In a toy robot's drive a small motor has to turn a gear wheel at one fortieth of its speed, and the wheel must not be able to drive the motor back.

Datum: the motor's front face.

- Motor shaft: 0.8 mm diameter, 4 mm long. A bearing nose stands 0.5 mm proud of the face.
- Wheel: acetal, 40 straight teeth, module 0.3, 20° pressure angle, 1.6 mm wide. Its axis lies 4.54 mm from the face, square to the shaft and 7.8 mm beside it.
- Room: 4.7 mm across; a housing ledge lies 7.2 mm from the face.
- Speed 12,500 rpm running, up to 20,500 without load, both ways. Torque up to 0.13 mN m, which pushes the piece along its shaft with about 0.4 N.
- Greased; fitted with a hand press.
- 200,000 a year.

Forty teeth and a fortieth of the speed call for a single thread. The wheel's pitch diameter is 12 mm, so the 7.8 mm between axes leaves 3.6 mm for the worm's. The lead of 0.94 mm then climbs at 4.8°, which locks once friction exceeds about 0.08.

Acetal runs well on greased plastic teeth. At this volume the thread is injection moulded, in halves that part along the axis, with a slide pin for the bore.

The bore is blind and 3.3 mm deep. Pressed home on the 4 mm shaft, the worm stops 0.7 mm from the motor's face and clears its nose. Three flat lands, set round a 0.7 mm circle, crush on the 0.8 mm shaft. It displaces 0.039 mm² of their section, and the spaces between them take 0.025 mm². The rest widens the 2.85 mm core under the thread by about 0.003 mm, so the hub hardly swells.

At 6.1 mm long the thread reaches more than 2 mm to each side of the wheel's axis, while the teeth touch within 1 mm. The 0.4 mm left before the ledge keeps the worm from walking off.

CAD program (CadQuery, mm):

```python
"""Worm. Its bore is blind: pressed home on the shaft's tip, it stands clear of the motor's nose.

z = 0 is its open end, 0.7 mm from the motor's front face, and +z leads away from the motor.
"""

import math
import cadquery as cq

LEAD_IN = 0.3
WORM_MODULE = 0.3
PRESSURE = 20
WORM_THINNED = 0.03
WORM_D, WORM_L, WORM_PRESS, WORM_RELIEF = 3.6, 6.1, 0.1, 0.04
MOTOR_SHAFT_D = 0.8
MOTOR_SHAFT_L = 4
WORM_GAP = 0.7


def worm_bore(length):
    """Three lands crush on the motor's shaft, and mostly flow into the room between them, so that the hub hardly stretches."""
    lands = cq.Workplane("XY").polygon(3, (MOTOR_SHAFT_D - WORM_PRESS) / math.cos(math.pi / 3)).extrude(length)
    return cq.Workplane("XY").circle((MOTOR_SHAFT_D + WORM_RELIEF) / 2).extrude(length).intersect(lands)


WORM_BORE_L = MOTOR_SHAFT_L - WORM_GAP

lead, root, tip = math.pi * WORM_MODULE, WORM_D / 2 - 1.25 * WORM_MODULE, WORM_D / 2 + WORM_MODULE
half = [lead / 4 + WORM_THINNED + (r - WORM_D / 2) * math.tan(math.radians(PRESSURE)) for r in (root, tip + 0.02)]
turn = (
    cq.Workplane("XZ")
    .polyline([(root, -half[0]), (tip + 0.02, -half[1]), (tip + 0.02, half[1]), (root, half[0])])
    .close()
    .sweep(cq.Wire.makeHelix(lead, lead, WORM_D / 2), isFrenet=True)
)

worm = cq.Workplane("XY").circle(tip).extrude(WORM_L).rotate((0, 0, 0), (0, 0, 1), 45)
for k in range(-1, math.ceil(WORM_L / lead) + 1):
    worm = worm.cut(turn.translate((0, 0, k * lead)))
worm = worm.cut(worm_bore(WORM_BORE_L))
worm = worm.cut(cq.Workplane(obj=cq.Solid.makeCone(MOTOR_SHAFT_D / 2 + 0.2, MOTOR_SHAFT_D / 2 - 0.1, LEAD_IN)))

result = worm
```
